- The upper half of the clamp that holds a drone's rotor arm in its body; 18,000 a year.
- Datum: the arm's axis at the clamp's middle, x along the arm, z up.
- Arm: aluminium tube, 30 mm outside. It lies in a half-round bed of the body, whose flat top is at z 0.
- Body threads: four M4 on 23 (x) by 42 (y); screws M4 x 25 with 9 mm washers.
- The arm must not turn or slide: the tube has a 3.2 mm hole in its top at x -6 for an M3 x 8 screw.
- A cover above needs an M3 fixing point at x 13, z 32.
- Load: the rotor lifts 117 N at 597 mm from the tube's inner end, which bears 20 mm from the clamp's middle. That is up to 3.5 kN upward.
- Outdoors, with spray and vibration.

With 3.5 kN trying to lift it, the cap works as a strap over the tube. Each side of the arch carries half: 1,750 N on 36 x 3 mm, or 16 MPa. That suits moulded PA6-GF30.

The cap is 36 mm long and 53 mm wide. Its flange starts at z 0.5, so the screws close on the tube before cap and body meet. Each screw takes about 0.9 kN. Its washer sits on a pad raised to z 9.5, which also stiffens the flange beside the arch.

A boss at x -6 is tapped M3 after moulding. Its screw enters the tube's hole and fixes both angle and position, which friction alone would not guarantee under vibration.

A second boss rises to z 32 for the cover. It has a 4 mm hole for a melted-in M3 insert, because that screw is undone often.

The part in FreeCAD (millimetres):

```python
"""Arm clamp."""

import math
import FreeCAD as App
import Part
from FreeCAD import Vector

DRAFT = 1
M4_CLEAR = 4.5
RIB_DRAFT = 0.6
TUBE_D = 30
CLAMP_L, CLAMP_W, CLAMP_T, CLAMP_WALL, CLAMP_GAP, CLAMP_PAD_Z = 36, 53, 3.5, 3, 0.5, 9.5
CLAMP_SCREWS = (23, 42)
STOP_SCREW_X, STOP_SCREW_Z = -6, 21
COVER_BOSS_X, COVER_BOSS_Z = 13, 32


def tan(angle):
    return math.tan(math.radians(angle))


def grid(x_pitch, y_pitch):
    return [(i * x_pitch / 2, j * y_pitch / 2) for i in (-1, 1) for j in (-1, 1)]


def peg(d, start, end, x=0, y=0, draft=0):
    """A round boss or hole, d across at start, that narrows toward end by its draft."""
    height = abs(end - start)
    base = Vector(x, y, start)
    way = Vector(0, 0, 1 if end > start else -1)
    if draft:
        return Part.makeCone(d / 2, d / 2 - height * tan(draft), height, base, way)
    return Part.makeCylinder(d / 2, height, base, way)


def oblong(width, length, z, radius=0, x=0, y=0):
    """A flat rectangle at height z, with rounded corners."""
    a, b = width / 2, length / 2
    if not radius:
        corners = [Vector(x + i * a, y + j * b, z) for i, j in ((-1, -1), (1, -1), (1, 1), (-1, 1))]
        return Part.makePolygon(corners + corners[:1])
    p, q = a - radius, b - radius
    up = Vector(0, 0, 1)
    return Part.Wire([
        Part.makeLine(Vector(x - p, y - b, z), Vector(x + p, y - b, z)),
        Part.makeCircle(radius, Vector(x + p, y - q, z), up, 270, 360),
        Part.makeLine(Vector(x + a, y - q, z), Vector(x + a, y + q, z)),
        Part.makeCircle(radius, Vector(x + p, y + q, z), up, 0, 90),
        Part.makeLine(Vector(x + p, y + b, z), Vector(x - p, y + b, z)),
        Part.makeCircle(radius, Vector(x - p, y + q, z), up, 90, 180),
        Part.makeLine(Vector(x - a, y + q, z), Vector(x - a, y - q, z)),
        Part.makeCircle(radius, Vector(x - p, y - q, z), up, 180, 270),
    ])


def slab(width, length, start, end, radius=0, x=0, y=0, draft=0):
    """A rectangular block from start to end; it narrows toward end by its draft."""
    inset = (end - start) * tan(draft)
    lower = oblong(width, length, start, radius, x, y)
    upper = oblong(width - 2 * inset, length - 2 * inset, end, radius - inset if radius else 0, x, y)
    return Part.makeLoft([lower, upper], True, True)


def barrel(d, x0, x1):
    """A cylinder along x."""
    cylinder = Part.makeCylinder(d / 2, x1 - x0, Vector(0, 0, x0))
    return cylinder.rotated(Vector(0, 0, 0), Vector(0, 1, 0), 90)


drilled = True

top = CLAMP_GAP + CLAMP_T
clamp = barrel(TUBE_D + 2 * CLAMP_WALL, -CLAMP_L, CLAMP_L)
clamp = clamp.common(slab(CLAMP_L, CLAMP_W, CLAMP_GAP, TUBE_D, draft=DRAFT))
clamp = clamp.fuse(slab(CLAMP_L, CLAMP_W, CLAMP_GAP, top, 5, draft=DRAFT)).removeSplitter()
for x, y in grid(CLAMP_SCREWS[0], CLAMP_SCREWS[1] - 6):
    clamp = clamp.fuse(slab(10, 16, top - 1, CLAMP_PAD_Z, 4, x, y, DRAFT))
clamp = clamp.removeSplitter()

clamp = clamp.fuse(peg(8.4, 12, STOP_SCREW_Z, STOP_SCREW_X, draft=DRAFT)).removeSplitter()
if drilled:
    clamp = clamp.cut(peg(3, 0, STOP_SCREW_Z, STOP_SCREW_X))

clamp = clamp.fuse(peg(8.8, 12, COVER_BOSS_Z, COVER_BOSS_X, draft=DRAFT)).removeSplitter()
clamp = clamp.cut(peg(4, COVER_BOSS_Z, COVER_BOSS_Z - 6.2, COVER_BOSS_X))
clamp = clamp.cut(peg(3.6, COVER_BOSS_Z, COVER_BOSS_Z - 14, COVER_BOSS_X, draft=DRAFT))

clamp = clamp.cut(barrel(TUBE_D, -CLAMP_L, CLAMP_L))
for x, y in grid(*CLAMP_SCREWS):
    clamp = clamp.cut(peg(M4_CLEAR + 0.1, CLAMP_PAD_Z, 0, x, y, RIB_DRAFT))

result = clamp.removeSplitter()
Part.show(result)
```
